- Splits the heated combustion air at the back of a firebox and passes it to a channel along each side.
- Datum: middle of the firebox, inner face of the back wall, top of the supply duct.
- Supply from below: a duct with a bore 74 mm wide and 34 deep, centred 20 mm from the wall.
- Side channels: open ends facing back, 40 mm from the wall. Each bore runs from 261 to 295 mm off the middle and from 3 to 77 mm up.
- Side walls are 298 mm off the middle. The rear corners have a 6 mm inside radius.
- A baffle board's rear edge comes to 41 mm from the back wall.
- The air leaves further on through about 900 mm² of jets, half on each side; this piece must not throttle it.
- Flame on the front; all joints are smoke-tight.
- 2,000 needed yearly.

The side channels' bores call for a section 80 high and 40 deep, and that is a stock box tube with a 3 mm wall in mild steel. I saw it 584 long. Each end then stops 6 mm short of the side wall, clear of the corner's bend, with room for a thin closing plate. The side channels' bores reach 3 mm past the tube's ends, so the tube alone would leave a slot 3 mm wide and 74 high open at each end, and that joint would not be smoke-tight. The closing plate has to cover the slot too, so I ask its designer for one 3 mm thick, 38.5 wide and 77 high. It lies on the tube's end, level with its front, and stops 1.5 mm short of the tube's back, because the corner's bend stands 0.8 mm off the back wall there; it is welded all round to the tube and the side channel before they go into the firebox, with the bead kept within the 3 mm left to the side wall. Air comes in through a 60 x 24 port in the underside, about 1,400 mm², and leaves through a 24 x 50 port in the front near each end, about 1,170 mm². Each outlet is more than twice the jet area it feeds. The outlets are centred 276 mm off the middle, inside the side channels' bores. All ports are milled from two sides with 6 mm corners, and they lie on the flats of the walls.

The part in CadQuery (millimetres):

```python
"""Rear channel. Its origin is the tube's centre, 20 mm in front of the back wall and 40 mm above the top of the supply duct; the front faces -Y."""

import cadquery as cq

SIDES = (-1, 1)
LIGHT = 3
BOX_X = 304
BOX_T = 6
INNER_X = BOX_X - BOX_T
CHANNEL_W = 40
CHANNEL_H = 80
REAR_CHANNEL_X = INNER_X - BOX_T
FEED_PORT, FEED_X, RISER_PORT, PORT_R = (24, 50), 276, (60, 24), 6


def box_tube(length):
    outer = cq.Workplane("XY").box(length, CHANNEL_W, CHANNEL_H).edges("|X").fillet(2 * LIGHT)
    inner = (
        cq.Workplane("XY")
        .box(length, CHANNEL_W - 2 * LIGHT, CHANNEL_H - 2 * LIGHT)
        .edges("|X")
        .fillet(LIGHT)
    )
    return outer.cut(inner)


channel = box_tube(2 * REAR_CHANNEL_X)

for s in SIDES:
    feed_port = (
        cq.Workplane("XZ", origin=(s * FEED_X, 0, 0))
        .rect(*FEED_PORT)
        .extrude(CHANNEL_W)
        .edges("|Y")
        .fillet(PORT_R)
    )
    channel = channel.cut(feed_port)

riser_port = (
    cq.Workplane("XY")
    .rect(*RISER_PORT)
    .extrude(-CHANNEL_H)
    .edges("|Z")
    .fillet(PORT_R)
)
channel = channel.cut(riser_port)

result = channel
```
